We need the fitting through which a drone's power cable leaves the top of its ground station. The cable is 2.4 mm thick, runs in and out at up to 2 m/s under 1 to 4 N, pulls away in any direction above the lid, and must not bend tighter than three diameters.

Datum: top face of the lid's metal landing plate. The plate is painted aluminium, 1.5 mm thick with a 16.4 mm hole. Under it come a 3 mm steel spacer and a 1.5 mm earth tag, both with 16.2 mm bores; the fitting must bond plate and tag. A 15 mm ball on the cable is drawn onto the fitting at each start and otherwise hangs 10.9 mm above the datum.

Inside, a loose scraper ring (9.7 mm outside, 2.8 mm bore, 2 mm thick) must be held without being gripped, and be replaceable. Outdoors, with grit. 200 a year.

The cable rubs here all its life, so the mouth is a trumpet of 7.2 mm radius, three cable diameters, running into a 6 mm throat. I turn it from 6061 and hard anodise it only where the cable rubs: the oxide insulates, so the flange's seat and the thread stay bare. At 7 mm high it stays under the hanging ball.

A 38 mm flange rests on the plate. The shank is threaded M16 x 1.5 and 15 mm long. Plate, spacer and tag take 6 mm, which leaves room for an 8 mm thin nut that clamps metal only. It closes the earth path only if the plate is bare where it is clamped, so the plate's paint must be masked round the hole, 40 mm across on top, so that no paint lies under the flange's rim, and 22 mm across beneath. 

The scraper sits in a 10 mm counterbore, 4.2 mm deep, bored from below. A snap ring in a 0.9 mm groove holds it and leaves 0.3 mm of play, so it floats and adds no drag while the cable runs straight up. A cable that pulls aside bends about 7° at the scraper and leans on it with up to 0.5 N, which adds about 0.1 N of drag. It is changed from below without touching the trumpet.

The model, in build123d:

```python
"""Outlet. The trumpet through which the tether leaves, with a seat for its wiper and a groove for a snap ring for a bore of 10; its thread is M16 x 1.5."""

import math
from build123d import *

OUTLET_THROAT, OUTLET_TRUMPET = 6, 7.2  # the trumpet's radius is three tethers
WIPER_SEAT = (10, 4.2)
WIPER_RING, WIPER_GROOVE = (10.6, 8.6, 0.8), (1.1, 2)  # the snap ring under it, and its groove from the seat's mouth
CUT = Mode.SUBTRACT


def outline(points):
    """A flat face through corners (u, v) or (u, v, radius)."""
    corners, ends, edges = [Vector(p[:2]) for p in points], [], []
    for k, (p, corner) in enumerate(zip(points, corners)):
        back, on = (corners[k - 1] - corner).normalized(), (corners[(k + 1) % len(points)] - corner).normalized()
        r, half = p[2] if len(p) > 2 else 0, math.radians(back.get_angle(on)) / 2
        ends.append((corner + back * r / math.tan(half), corner + (back + on).normalized() * (r / math.sin(half) - r), corner + on * r / math.tan(half)))
    for k, (a, mid, b) in enumerate(ends):
        if (a - ends[k - 1][2]).length > 1e-6:
            edges.append(Edge.make_line(ends[k - 1][2], a))
        if (a - b).length > 1e-6:
            edges.append(Edge.make_three_point_arc(a, mid, b))
    return Face(Wire(edges))


def rectangle(us, vs, r=0):
    return [(us[0], vs[0], r), (us[1], vs[0], r), (us[1], vs[1], r), (us[0], vs[1], r)]


def turned(profile, mode=Mode.ADD, at=Location()):
    """A profile of (radius, z) or (radius, z, corner radius) revolved about z."""
    return revolve((at * Plane.XZ.location) * outline(profile), Axis.Z.located(at), mode=mode)


def ring(outer, inner, zs, mode=Mode.ADD, at=Location()):
    return turned(rectangle((inner / 2, outer / 2), zs), mode, at)


OUTLET_END = -15
OUTLET = [(7, OUTLET_END), (8, OUTLET_END + 1), (8, 0), (19, 0), (19, 1.5), (12, 7, 5), (OUTLET_THROAT / 2, 7, OUTLET_TRUMPET), (OUTLET_THROAT / 2, OUTLET_END + WIPER_SEAT[1]),
          (WIPER_SEAT[0] / 2, OUTLET_END + WIPER_SEAT[1]), (WIPER_SEAT[0] / 2, OUTLET_END + 0.4), (WIPER_SEAT[0] / 2 + 0.4, OUTLET_END)]

with BuildPart() as outlet:
    turned(OUTLET)
    ring(WIPER_RING[0], WIPER_RING[1], [OUTLET_END + z for z in WIPER_GROOVE], CUT)

result = outlet.part
```
